Under a mower's deck two blades turn side by side in one long housing. At the front and rear middle a corner is left between their circles and the straight skirt, where clippings pack and stones rattle. This part closes one such corner.

From the deck's centre, with x across and y toward the skirt:
- blade axes at x ±192 mm; blades sweep 203 mm radius, with tips at 64 m/s
- skirt's inner face at y 209 mm; steel, 2.5 mm
- deck top's underside 106.5 mm above the skirt's lower edge; steel, 2.5 mm
- the blades cut 10 mm above that edge
- an opening in the deck top, x ±13 and y 130 to 194 mm, must stay shut off from the blades
- a belt cover under the deck top reaches to y 84 mm

Leave at least 5 mm to the blades. The part should also brace the long skirt. Quantity: 400 a year.

The corner lies between two circles, so a V that points at the deck's centre fills it. I fold it from 2 mm mild steel with one bend of about 90 degrees, which welds to deck top and skirt.

The point of the V is at y 108 mm, clear of the belt cover, and its legs meet the skirt at x ±100 mm. Each leg passes the blade's circle at 7.4 mm. Rolled walls could follow the circles more closely, but would need a second process for little gain.

The opening in the deck top lies between the V and the skirt, so no stone can fly from a blade straight through it. The two legs also tie the middle of the skirt to the deck top as a triangle.

The baffle hangs 103.5 mm down from the deck top. It ends 3 mm above the skirt's edge and 7 mm below the cutting plane, so the skirt meets the ground first and the blades still throw against a closed wall.

CAD program (CadQuery, mm):

```python
"""Baffle. Closes the corner between the blades' circles and the skirt. x and y start at the deck's centre; z = 0 lies 3 above the skirt's lower edge"""

import math
import cadquery as cq

BODY_T = 2
SEAM = 0.1  # each edge stands back this much from a weld seam
CUT_WIDTH = 790
BELT_PITCH, BELT_TEETH, PULLEY_TEETH = 8, 120, 24  # HTD 8M
BLADE_X = BELT_PITCH * (BELT_TEETH - PULLEY_TEETH) / 4
BLADE_D = CUT_WIDTH - 2 * BLADE_X
TIP_GAP = 6  # from each blade's circle to the skirt
DECK_R = BLADE_D / 2 + TIP_GAP
DECK_T, DECK_Z, SKIRT_Z = 2.5, 199, 90
BAFFLE = (100, 108)
SOLE_T = 3

CHAMBER_H = DECK_Z - DECK_T - SKIRT_Z - SOLE_T

(x, apex), height = BAFFLE, CHAMBER_H
length = math.hypot(x, DECK_R - apex)
ux, uy = x / length, (DECK_R - apex) / length  # direction of the right-hand panel
end_x, end_y = x - SEAM * ux, DECK_R - SEAM * uy
outer_x, outer_y = end_x + BODY_T * uy, end_y - BODY_T * ux
outer_apex = apex - BODY_T / ux

baffle = (
    cq.Workplane("XY", origin=(0, 0, SEAM))
    .polyline([
        (0, apex),
        (-end_x, end_y),
        (-outer_x, outer_y),
        (0, outer_apex),
        (outer_x, outer_y),
        (end_x, end_y),
    ])
    .close()
    .extrude(height - 2 * SEAM)
)
# the bend, with the inside radius BODY_T
baffle = (
    baffle
    .edges(cq.selectors.NearestToPointSelector((0, apex, height / 2)))
    .fillet(BODY_T)
    .edges(cq.selectors.NearestToPointSelector((0, outer_apex, height / 2)))
    .fillet(2 * BODY_T)
)

result = baffle
```
